A foam safety bumper, 630 mm long and 60 mm high, has to be held across the end of a greenhouse cart. Take the bumper's back face and the top of the cart's two supports as datums: the supports are 20 mm square with M8 threads, 160 mm each side of the middle and 22 mm behind the face, and being welded they can stray by 2 mm. The bumper has three M6 threads in its back, in the middle and 250 mm to each side, 16 mm below the supports' top. The cart weighs 151 kg with a full basket. If it drives against a wall, its tracks can push with at most 1,480 N before they slip, at a friction of 1. It works in damp soil and leaves, and ten are needed a year.

The bumper wants an upright face and the supports want a flat one, which is exactly an angle section. I saw 40 × 40 × 4 mm angle in 6063-T6 to the bumper's full 630 mm, so that the foam's rail is backed to its ends.

With 1,480 N spread over the length, each end overhangs its support by 155 mm and bends there with 28 N m. Through the section weakened by the screw hole that is about 22 MPa. The push also acts 18 mm below the flat leg and bends it at each support with 740 N × 18 mm = 13 N m. That is harder on 4 mm, and is to be tested against a wall.

The two holes on top are 12 mm for M8 screws. That gives 2 mm of play all round, which takes up the weldment's error; a thick washer has to bridge each hole. The three holes in the face are ordinary 6.6 mm clearance for M6, because the bumper's threads are accurate. Sawing and five drilled holes are all the work.

The part in FreeCAD (millimetres):

```python
"""Bumper carrier. Its face lies at y = 0, and it rests on z = 0."""

import FreeCAD as App
import Part
from FreeCAD import Vector

DOWN = Vector(0, 0, -1)
FRONT = Vector(0, -1, 0)


def grid(xs, ys):
    return [(x, y) for x in xs for y in ys]


def both(v):
    return -v, v


def level(points, z):
    return [(x, y, z) for x, y in points]


CLEARANCE = {2.5: 2.9, 3: 3.4, 4: 4.5, 5: 5.5, 6: 6.6, 8: 9, 16: 16.5}
TUBE = 30
SIDE_X = 145
SIDE_T = 5
CHASSIS_LOW = 85
LUG = 20
BUMPER, BUMPER_Z, BUMPER_SCREW_XS = (630, 100, 60), 99, (-250, 0, 250)  # length, depth and height
CARRIER = 40
CARRIER_T = 4
HORN_TOP = CHASSIS_LOW + TUBE
CARRIER_HOLES = grid(both(SIDE_X + SIDE_T + LUG / 2), (-22,))
LOOSE_HOLE = 12


def prism(points, x0, x1):
    corners = [Vector(x0, y, z) for y, z in points]
    face = Part.Face(Part.makePolygon(corners + corners[:1]))
    return face.extrude(Vector(x1 - x0, 0, 0))


def holes(kind, size, mouths, depth, way=DOWN):
    """plain: size is the diameter. clear: size is the metric thread."""
    r = (CLEARANCE[size] if kind == "clear" else size) / 2
    return [Part.makeCylinder(r, depth, Vector(*mouth), way) for mouth in mouths]


CARRIER_SECTION = [(0, CARRIER_T), (-CARRIER, CARRIER_T), (-CARRIER, 0), (-CARRIER_T, 0), (-CARRIER_T, CARRIER_T - CARRIER), (0, CARRIER_T - CARRIER)]

carrier = prism(CARRIER_SECTION, *both(BUMPER[0] / 2))
carrier = carrier.cut(holes("plain", LOOSE_HOLE, level(CARRIER_HOLES, CARRIER_T), CARRIER_T))
carrier = carrier.cut(holes("clear", 6, [(x, 0, BUMPER_Z - HORN_TOP) for x in BUMPER_SCREW_XS], CARRIER_T, FRONT))

result = carrier
Part.show(result)
```
